Here is the rear closure of a motor's cooling duct. It carries the fan and must come out backward with it, so that a fan can be changed without removing the duct. 2,000 a year, no forming tool.

Datum: the duct's rear edge and the shaft axis. The duct is 159 mm wide inside, with its floor 79.5 mm below the axis and 45° corners. Its top is open all along; close the last 92 mm of it too. The top edges there are lips at 73.5 mm height, between 38 and 59.5 mm from the middle, with M4 nuts at ±52 mm, 21 and 72 mm forward. The lips stop 4 mm short of the rear edge. In each side wall there is a 4.5 mm hole at axis height, 10 mm forward.

The fan is 120 mm square and 38 mm deep, with M4 holes 105 mm apart. It draws air in through your piece over an annulus from 54 to 115.6 mm, and weighs 0.3 kg. No finger may reach the blades.

Face, roof and fixings can be one piece of 1.5 mm S355, laser-cut with three bends.

The face is 158 mm wide, 0.5 mm clear of the duct on each side, so it slides in. The fan's frame lies flat against it, which keeps blown air from creeping back to the inlet.

Air enters through five rings of slots, 5 mm wide and so too narrow for a finger. Four 4 mm spokes and 2.5 mm webs between the rings hold the middle. The innermost ring lies mostly over the fan's hub. The other four open about 5,100 mm², some 60% of the fan's annulus; wider slots would pass more air but guard less well.

The roof folds forward 92 mm and is 116 mm wide, so it rests on both lips, with four 4.5 mm holes over their nuts. Two side ears, 30 mm wide and 18 mm long, fold forward against the duct's walls. Their 5.4 mm holes take clinch nuts, so all six screws go in from outside.

The model, in build123d:

```python
"""Grille."""

import math
from build123d import *

SHROUD_END = 375
SKIN, BEND_R = 1.5, 1.5
SHROUD_HALF = 81
SHROUD_BEVEL = 21
ROOF_Y = 75
LIP_Y = ROOF_Y - SKIN
ROOF_Z = 283
ROOF_HALF = 58
CLINCH_HOLE = 5.4
EAR_W = 30
EAR_L = 18
RELIEF = 2
EAR_SCREW_Z, ROOF_SCREW_X, ROOF_SCREW_Z = 365, 52, (303, 354)
M4_HOLE = 4.5
GRILLE_PLAY, GRILLE_RADII, GRILLE_SLOT, GRILLE_SPOKE = 0.5, (25, 32.5, 40, 47.5, 55), 5, 4
FAN_P = 105
FAN_SCREWS = [(a * FAN_P / 2, b * FAN_P / 2) for a in (-1, 1) for b in (-1, 1)]
ROOF_SCREWS = [(side * ROOF_SCREW_X, z) for side in (-1, 1) for z in ROOF_SCREW_Z]


def outline(points, plane=Plane.XZ):
    """A polygon; a third number rounds that corner. On Plane.XZ the points are (x, z)."""
    with BuildSketch(plane) as figure:
        Polygon(*[p[:2] for p in points], align=None)
        for p in points:
            if len(p) > 2:
                fillet(figure.vertices().sort_by_distance((p[0], p[1], 0))[0], p[2])
    return figure.sketch


def grille_corners():
    """The right half of the grille's face, from the bottom up, between its bends."""
    outer, side, corner = BEND_R + SKIN, SHROUD_HALF - SKIN - GRILLE_PLAY, SHROUD_HALF - SHROUD_BEVEL - 1
    root, ear = SHROUD_HALF - SKIN - outer, EAR_W / 2
    return [(corner, -side), (side, -corner), (side, -ear - RELIEF), (root - RELIEF, -ear - RELIEF), (root - RELIEF, -ear), (root, -ear),
            (root, ear), (root - RELIEF, ear), (root - RELIEF, ear + RELIEF), (side, ear + RELIEF), (side, ROOF_Y - outer - side + ROOF_HALF), (ROOF_HALF, ROOF_Y - outer)]


def grille_slots():
    """Radius, first and last angle of each air slot."""
    gap = lambda radius: math.degrees(math.asin((GRILLE_SPOKE + GRILLE_SLOT) / 2 / radius))
    return [(radius, a + gap(radius), a + 90 - gap(radius)) for radius in GRILLE_RADII for a in range(0, 360, 90)]


outer, wall = BEND_R + SKIN, SHROUD_HALF - SKIN
with BuildPart() as grille:
    with BuildSketch():
        add(outline(grille_corners() + [(-x, y) for x, y in reversed(grille_corners())], Plane.XY))
        for radius, first, last in grille_slots():
            SlotArc(Edge.make_circle(radius, start_angle=first, end_angle=last), GRILLE_SLOT, mode=Mode.SUBTRACT)
        with Locations(*FAN_SCREWS):
            Circle(M4_HOLE / 2, mode=Mode.SUBTRACT)
    extrude(amount=SKIN, dir=(0, 0, -1))
    extrude(outline([(ROOF_Y - outer - 1, 0), (ROOF_Y, 0, outer), (ROOF_Y, ROOF_Z - SHROUD_END), (LIP_Y, ROOF_Z - SHROUD_END), (LIP_Y, -SKIN, BEND_R), (ROOF_Y - outer - 1, -SKIN)], Plane.YZ), ROOF_HALF, both=True)
    for side in (-1, 1):
        ear = [(wall - outer - 1, 0), (wall, 0, outer), (wall, -EAR_L), (wall - SKIN, -EAR_L), (wall - SKIN, -SKIN, BEND_R), (wall - outer - 1, -SKIN)]
        extrude(outline([(side * p[0], *p[1:]) for p in ear]), EAR_W / 2, both=True)
    with Locations(*[Location((side * wall, 0, EAR_SCREW_Z - SHROUD_END), (0, 90, 0)) for side in (-1, 1)]):
        Cylinder(CLINCH_HOLE / 2, 2 * outer, mode=Mode.SUBTRACT)
    with Locations(*[Location((x, ROOF_Y, z - SHROUD_END), (90, 0, 0)) for x, z in ROOF_SCREWS]):
        Cylinder(M4_HOLE / 2, 2 * outer, mode=Mode.SUBTRACT)

result = grille.part
```
